This is the girder that carries a scanning carriage's rail: 4.5 m long, on supports 5.6 m apart. The carriage puts 500 N anywhere on it, and rail, rack and fittings add 86 kg along it. Total sag must stay under 15 mm.

Heights are from the rail's underside, lengths from one end. On one side lies a 25 mm thick bed, and beyond it the rail, whose slot holds nine pairs of M8 nuts at height 22.5. The pairs are centred at 260 mm and every 510 mm after, their nuts 32 apart. Nothing may reach the rail's far side. On the other side sit six angles at 200 mm and every 840 mm after, each on two M8 screws 32 apart at height 5.

Room: from 66 below to 117 above, and 86 mm out from the bed. An aluminium flange is welded to each end. Three cables, up to 10 mm thick, run along it out of the rain. Three a year.

Sag decides the section. A stock 6063-T6 box, 140 × 80 × 10 mm, has a second moment of 9.65 × 10⁶ mm⁴ and weighs about 49 kg. Over 5.6 m, 500 N in the middle bends it 2.7 mm, and 135 kg of own and fitted weight about 5.4 mm: some 8 mm in all. An 80 × 80 × 10 box is four times softer and would miss the limit. The hollow takes the cables, and 6063 welds well to the flanges.

The rail can only be fastened from the beam's side. So 18 clearance holes of 9 mm go through the near wall, and opposite each is a 15 mm hole that lets screw and key in. A ribbed plug then closes each of these 18 holes, to keep the rain off the cables. The 10 mm wall is thick enough to tap, so the angles screw straight into twelve M8 threads. The bar is sawn to 4,500 mm, drilled in a jig and left with its mill finish.

CAD program (build123d, mm):

```python
"""Beam. z runs along it from the end that lengths are measured from (ANGLE_Y holds them as negatives).
x points from the bed's side to the angles' side, and y up from the middle of the box, which is 27 above the rail's underside."""

from collections import namedtuple
from math import acos, radians, sin, tan
from build123d import *

X = Vector(1, 0, 0)
Z = Vector(0, 0, 1)
CUT = Mode.SUBTRACT
BOTH = (1, -1)
PITCH = {3: 0.5, 4: 0.7, 5: 0.8, 6: 1, 8: 1.25, 10: 1.5, 12: 1.75}
CLEAR = {3: 3.4, 4: 4.5, 5: 5.5, 6: 6.6, 8: 9, 10: 11, 12: 13.5}
SINK = 2.24  # an ISO 10642 head's diameter over its thread's
DRILL_POINT = 118
LEAD_IN = 0.3
Holes = namedtuple("Holes", "kind d depth spots along blind pitch")
Tube = namedtuple("Tube", "w h wall r")


def plain(d, depth, spots, along=-Z, blind=False):
    return Holes("plain", d, depth, spots, along, blind, None)


def clear(m, depth, spots, along=-Z):
    return Holes("plain", CLEAR[m], depth, spots, along, False, None)


def tapped(m, depth, spots, along=-Z, blind=False, pitch=None):
    return Holes("tap", m, depth, spots, along, blind, pitch or PITCH[m])


BEAM_L = 4500
GIRDER = Tube(80, 140, 10, 3)
GIRDER_TOP = 97
GIRDER_Z = GIRDER_TOP - GIRDER.h / 2
SIDE_SLOTS, ANGLE_SCREW_Z = (22.5, 67.5), 5
ANGLE_Y = [-200 - 840 * k for k in range(6)]
NUT_PITCH = 32
RAIL_NUTS, ACCESS_D = [260 + 510 * k for k in range(9)], 15  # screws from inside the box clamp bed and rail to it
RAIL_SCREWS = [y + s * NUT_PITCH / 2 for y in RAIL_NUTS for s in BOTH]
BEAM_HOLES = [clear(8, GIRDER.wall, [(GIRDER.wall - GIRDER.w / 2, SIDE_SLOTS[0] - GIRDER_Z, y) for y in RAIL_SCREWS], -X),
              plain(ACCESS_D, GIRDER.wall, [(GIRDER.w / 2, SIDE_SLOTS[0] - GIRDER_Z, y) for y in RAIL_SCREWS], -X),
              tapped(8, GIRDER.wall, [(GIRDER.w / 2, ANGLE_SCREW_Z - GIRDER_Z, s * NUT_PITCH / 2 - y) for y in ANGLE_Y for s in BOTH], -X)]


def rounded_corner(before, corner, after, r):
    """Start, middle and end of the arc that rounds a corner."""
    a, b = (Vector(*before[:2]) - corner).normalized(), (Vector(*after[:2]) - corner).normalized()
    half = acos(a.dot(b)) / 2
    return corner + a * r / tan(half), corner + (a + b).normalized() * (r / sin(half) - r), corner + b * r / tan(half)


def outline(points, plane=Plane.XY):
    """A closed shape through (x, y), or (x, y, corner radius)."""
    corners = [rounded_corner(points[k - 1], Vector(*p[:2]), points[(k + 1) % len(points)], p[2]) if len(p) > 2 else [Vector(*p)] for k, p in enumerate(points)]
    with BuildSketch(plane) as shape:
        with BuildLine():
            for last, corner in zip(corners[-1:] + corners, corners):
                if (corner[0] - last[-1]).length > 1e-6:
                    Line(last[-1], corner[0])
                if len(corner) > 1:
                    ThreePointArc(*corner)
        make_face()
    return shape.sketch


def oblong(w, h, r=0, z=0, at=(0, 0)):
    return outline([(at[0] + a * w / 2, at[1] + b * h / 2, r)[:3 if r else 2] for a, b in ((-1, -1), (1, -1), (1, 1), (-1, 1))], Plane.XY.offset(z))


def drilled(h):
    """The drill's diameter, and how deep its full diameter goes."""
    if h.kind == "tap":
        return round((h.d - h.pitch + 0.001) * 10) / 10, h.depth + 3 * h.pitch * h.blind
    if h.kind == "ream":
        return h.d - (0.2 if h.d < 13 else 0.3), h.depth + 0.5 * h.blind
    return CLEAR[h.d] if h.kind == "sunk" else h.d, h.depth


def drill(holes):
    """Drilled, reamed, tapped and countersunk holes; threads stand at their major diameter."""
    for h in holes:
        core, deep = drilled(h)
        r = core / 2 if h.kind == "sunk" else h.d / 2
        wall = [(0, 0), (SINK * h.d / 2, 0), (r, r - SINK * h.d / 2)] if h.kind == "sunk" else [(0, 0), (r, 0)]
        if h.kind == "ream":
            wall = [(0, 0), (r + LEAD_IN, 0), (r, -LEAD_IN)]
        wall.append((r, -h.depth))
        if h.blind and deep > h.depth:
            wall += [(core / 2, -h.depth), (core / 2, -deep)]
        wall.append((0, -deep - h.blind * core / 2 / tan(radians(DRILL_POINT / 2))))
        tool = Solid.revolve(outline(wall, Plane.XZ).face(), 360, Axis.Z)
        with Locations(*(Plane(spot, z_dir=-h.along) for spot in h.spots)):
            add(tool, mode=CUT)


tube = GIRDER
length = BEAM_L
holes = BEAM_HOLES

with BuildPart() as p:
    extrude(oblong(tube.w, tube.h, tube.r), length)
    extrude(oblong(tube.w - 2 * tube.wall, tube.h - 2 * tube.wall, max(tube.r - tube.wall, 0)), length, mode=CUT)
    drill(holes)

result = p.part
```
